A glue spray bar of aluminium, 2.1 m long and about 28 kg, works at 160 °C and hangs from two of these under a tool plate that should stay cool. Measured from the bar's middle and centre line, the plate's underside has two M8 threads 465 mm along and 60 mm to each side. Insulating pads lie on the bar 282 mm lower, over two M6 threads 415 mm along and 22 mm to each side. The bar lengthens by 2.7 mm between the two supports as it heats, and a robot swings it about. The yearly need is 40.

Three demands meet here: carry 14 kg, pass little heat and give way to the bar's growth. A Z-shaped bracket of 4 mm stainless sheet does all three with two folds.

Stainless conducts poorly. Through a web of 170 by 4 mm and about 0.27 m long, 120 K drives only some 4.5 W. It also needs no coating that would suffer near the hot bar.

The web stands across the bar, so it bends easily along it. Each bracket gives 1.35 mm, which takes about 140 N and puts some 42 MPa in the sheet, far below yield. Sideways the full 170 mm width keeps the bar from swinging.

The upper flange points outward and the lower one inward, each 45 mm long, so that both pairs of screws can be reached. Holes are 9 mm for M8 and 6.6 mm for M6, cut with the blank.

CAD program (FreeCAD, mm):

```python
"""Manifold hanger. x = 0 is over the bar's centre line; the web's inward face is y = 0, 440 from the bar's middle, and +y points outward; the plate's underside is z = -68."""

import math
import FreeCAD as App
import Part
from FreeCAD import Vector

CLEARANCE = {3: 3.4, 4: 4.5, 5: 5.5, 6: 6.6, 8: 9, 10: 11, 12: 13.5, 16: 17.5, 24: 25}
ADAPTER = (190, 56)
HOOD_SHEET = 2
MANIFOLD = (60, 60, 2100)
MANIFOLD_Z = -390


def outline(x, corners):
    """A face across the x axis at x, through corners (y, z) or (y, z, radius)."""
    points, ends = [Vector(x, c[0], c[1]) for c in corners], []
    for k, (corner, p) in enumerate(zip(corners, points)):
        if len(corner) < 3:
            ends.append((p, None, p))
            continue
        a, b = (points[k - 1] - p).normalize(), (points[(k + 1) % len(points)] - p).normalize()
        half = a.getAngle(b) / 2
        back = corner[2] / math.tan(half)
        ends.append((p + a * back, p + (a + b).normalize() * (corner[2] / math.sin(half) - corner[2]), p + b * back))
    edges = []
    for (start, middle, end), following in zip(ends, ends[1:] + ends[:1]):
        if middle is not None:
            edges.append(Part.Arc(start, middle, end).toShape())
        edges.append(Part.LineSegment(end, following[0]).toShape())
    return Part.Face(Part.Wire(edges))


def through(shape, z, at, thread, depth):
    """Cuts clearance holes down through a sheet whose top is at z."""
    drills = [Part.makeCylinder(CLEARANCE[thread] / 2, depth + 2, Vector(x, y, z - depth - 1)) for x, y in at]
    return shape.cut(drills)


HOOD_PLATE = (200, 1000, 10)
HANGER_BOLTS = (-60, 60)
MANIFOLD_BOLTS = (-22, 22)
HANGER_TOP, HANGER_FOOT = -ADAPTER[1] - HOOD_SHEET - HOOD_PLATE[2], MANIFOLD_Z + MANIFOLD[1] / 2 + 10

# 4 mm sheet, bent to an inside radius of 5
section = outline(-85, [
    (45, HANGER_TOP),
    (0, HANGER_TOP, 5 + 4),
    (0, HANGER_FOOT + 4, 5),
    (-45, HANGER_FOOT + 4),
    (-45, HANGER_FOOT),
    (4, HANGER_FOOT, 5 + 4),
    (4, HANGER_TOP - 4, 5),
    (45, HANGER_TOP - 4),
])
bracket = section.extrude(Vector(170, 0, 0))
bracket = through(bracket, HANGER_TOP, [(x, 25) for x in HANGER_BOLTS], 8, 4)
bracket = through(bracket, HANGER_FOOT + 4, [(x, -25) for x in MANIFOLD_BOLTS], 6, 4)

result = bracket
Part.show(result)
```
